Foil sausages of sealant, up to 49 mm across and 360 mm long, and rigid cartridges up to 50 mm across are pressed out inside this tube, at 1.2 MPa in normal use and with up to 3.75 kN pulling its ends apart. Its rear end seats 18 mm deep in a cup threaded M55 × 1.5 from 2 to 15 mm inside the mouth, and piston and screw head take up the first 23 mm of length from that seat, besides a nose that dents the soft pack. At the front, a hand-turned cap seats on the end face; its internal thread has a 4 mm lead, 15° flanks and crests 1.5 mm wide at 53.4 mm diameter, and lies 4.5 to 16.5 mm behind that face. The gun is carried all day in wet and dust, and 50,000 tubes are needed a year.

The packs ask for a bore of 51 mm, 1 mm more than the largest cartridge. The length is 360 mm of pack plus 23 mm of piston and screw head, with 7 mm spare for a nozzle flange: 390 mm.

A 55 × 2 mm tube in 6063-T6 keeps a carried tool light and has enough wall for threads. The front groove is 0.9 mm deep and ends in a 3 mm wide relief that leaves 1.05 mm. There 3,750 N over 172 mm² is 22 MPa. A 1.5 mm wall would keep about 0.6 mm under the thread.

The tube is sawn and threaded on a lathe, then anodised against wear and weather. The front groove is 1.8 mm wide at its root, so the cap's 1.5 mm crests run with play even when dirty. The outer edges have 0.8 mm chamfers to start the threads, and the bore has 0.3 mm chamfers to lead the piston in.

CAD program (FreeCAD, mm):

```python
"""Barrel."""

from math import radians, tan
import FreeCAD as App
import Part
from FreeCAD import Vector

BARREL_D, BARREL_L = 55, 390
BARREL_CHAMFER, BORE_CHAMFER = 0.8, 0.3  # lead the threads and the piston's lip in
BORE = 51  # takes a 600 ml sausage or a 310 ml cartridge
CAP_LEAD, CAP_THREAD_L, CAP_THREAD_DEPTH = 4, 14.5, 0.9  # a coarse trapezoidal thread at the front: the cap is off in four turns
CAP_THREAD_ROOT = 1.8
CAP_FLANK = 15
RELIEF_W = 3
CAP_D = 70
THREAD_END = CAP_THREAD_L + RELIEF_W / 2  # the middle of the barrel's groove, where it ends


def grooves(root, width, out, end, turns):
    """The turns of a trapezoidal thread, up to z = end: width wide at radius root, and open outward (1) or inward (-1)."""
    top, wide = root + 2 * out * CAP_THREAD_DEPTH, width + 4 * CAP_THREAD_DEPTH * tan(radians(CAP_FLANK))
    profile = Part.makePolygon([
        Vector(root, 0, -width / 2),
        Vector(top, 0, -wide / 2),
        Vector(top, 0, wide / 2),
        Vector(root, 0, width / 2),
        Vector(root, 0, -width / 2),
    ])
    helix = Part.Wire(Part.makeHelix(CAP_LEAD, CAP_LEAD, root).Edges)
    turn = helix.makePipeShell([profile], True, True)
    return [turn.translated(Vector(0, 0, end - (k + 1) * CAP_LEAD)) for k in range(turns)]


def make_tube(outer, bore, length):
    return Part.makeCylinder(outer / 2, length).cut(Part.makeCylinder(bore / 2, length))


root = BARREL_D / 2 - CAP_THREAD_DEPTH
barrel = Part.makeCylinder(BARREL_D / 2, BARREL_L)
barrel = barrel.makeChamfer(BARREL_CHAMFER, [e for e in barrel.Edges if isinstance(e.Curve, Part.Circle)])
barrel = barrel.cut(Part.makeCylinder(BORE / 2, BARREL_L + 2, Vector(0, 0, -1)))
bore_edges = [e for e in barrel.Edges if isinstance(e.Curve, Part.Circle) and abs(e.Curve.Radius - BORE / 2) < 1e-4]
barrel = barrel.makeChamfer(BORE_CHAMFER, bore_edges)
for turn in grooves(root, CAP_THREAD_ROOT, 1, THREAD_END, 5):
    barrel = barrel.cut(turn)
barrel = barrel.cut(make_tube(CAP_D, 2 * root - 0.1, RELIEF_W).translated(Vector(0, 0, CAP_THREAD_L)))

result = barrel
Part.show(result)
```
